- Holds the stud of a levelling foot under a robot station's frame.
- Above it: the flat underside of a steel beam, 80 wide with 6 mm corner radii and a 4 mm wall, with an Ø18 hole on the stud's axis.
- Through it: an M16 stud, turned to level the station and then locked from below by a nut 8 high.
- Between the beam's underside and the foot's own hexagon there are 38 mm at the nominal setting, for this part, the nut and some lowering.
- Load: up to 2.5 kN upward along the stud.
- The floor gets wet at times.
- Needed: 800 a year.

A thread in the beam's own 4 mm wall would have two turns of M16, so the thread needs a block of its own. I make it 20 mm thick: 1.25 times the thread's diameter, far more than 2.5 kN asks, and long enough to guide the stud upright. With the 8 mm nut it uses 28 of the 38 mm, so 10 mm remain for lowering the station.

The plate is 60 × 60 mm. The beam's underside is flat over 68 mm, which leaves 4 mm on each side for a fillet weld. S235 welds to the beam without preparation. The piece is a length sawn from 60 × 20 flat bar, with one M16 hole drilled in a jig and tapped right through. No other face needs machining. Bare S235 would rust over a wet floor, so the plate is painted together with the frame once it is welded on. The thread is plugged for that, and greased before the stud goes in.

The model, in build123d:

```python
"""Foot plate."""

from dataclasses import dataclass
from build123d import *

G18 = 9.73  # ISO 228 G1/8
PITCH = {2.5: 0.45, 3: 0.5, 4: 0.7, 5: 0.8, 6: 1, 8: 1.25, 10: 1.5, 12: 1.75, 16: 2, 18: 1.5, G18: 0.907}
TAP_DRILL = {2.5: 2.05, 3: 2.5, 4: 3.3, 5: 4.2, 6: 5, 8: 6.8, 10: 8.5, 12: 10.2, 16: 14, 18: 16.5, G18: 8.8}
COUNTERSINK = 2.24  # ISO 10642: head over thread diameter
DRILL_POINT = 0.3  # of its diameter: the length of a 118 degree drill's point
TUBE_SCREW = 5
FOOT_PLATE = 60
FOOT_PLATE_T = 20
FOOT_THREAD = 16
UP = (Align.CENTER, Align.CENTER, Align.MIN)
DOWN = (Align.CENTER, Align.CENTER, Align.MAX)


def top(z):
    return Plane.XY.offset(z)


@dataclass(eq=False)
class Holes:
    """Holes of one size on a face. kind: drill, pointed (with the drill's point), tap, ream, flat (a counterbore) or countersunk; depth: the wall, if they go through."""

    kind: str
    face: Plane
    spots: list
    d: float
    depth: float
    through: bool = True

    @property
    def drilled(self):
        """Depth of the tap drill under a blind thread."""
        return self.depth + 3 * PITCH[self.d]


def drill(holes):
    """Cuts the holes into the piece that is being built."""
    for h in holes:
        with Locations(h.face), Locations(*h.spots):
            Hole(h.d / 2, h.depth + h.through) if h.kind == "countersunk" else Cylinder(h.d / 2, h.depth + 0.9 * h.through, align=DOWN, mode=Mode.SUBTRACT)
            if h.kind == "tap" and not h.through:
                Cylinder(TAP_DRILL[h.d] / 2, h.drilled, align=DOWN, mode=Mode.SUBTRACT)
            if h.kind == "pointed":
                with Locations((0, 0, -h.depth)):
                    Cone(0, h.d / 2, DRILL_POINT * h.d, align=DOWN, mode=Mode.SUBTRACT)
            if h.kind == "countersunk":
                Cone(0, COUNTERSINK * TUBE_SCREW / 2 + 0.25, COUNTERSINK * TUBE_SCREW / 2 + 0.25, align=DOWN, mode=Mode.SUBTRACT)


def foot_plate_holes():
    return [Holes("tap", top(FOOT_PLATE_T), [(0, 0)], FOOT_THREAD, FOOT_PLATE_T)]


with BuildPart() as plate:
    Box(FOOT_PLATE, FOOT_PLATE, FOOT_PLATE_T, align=UP)
    drill(foot_plate_holes())

result = plate.part
```
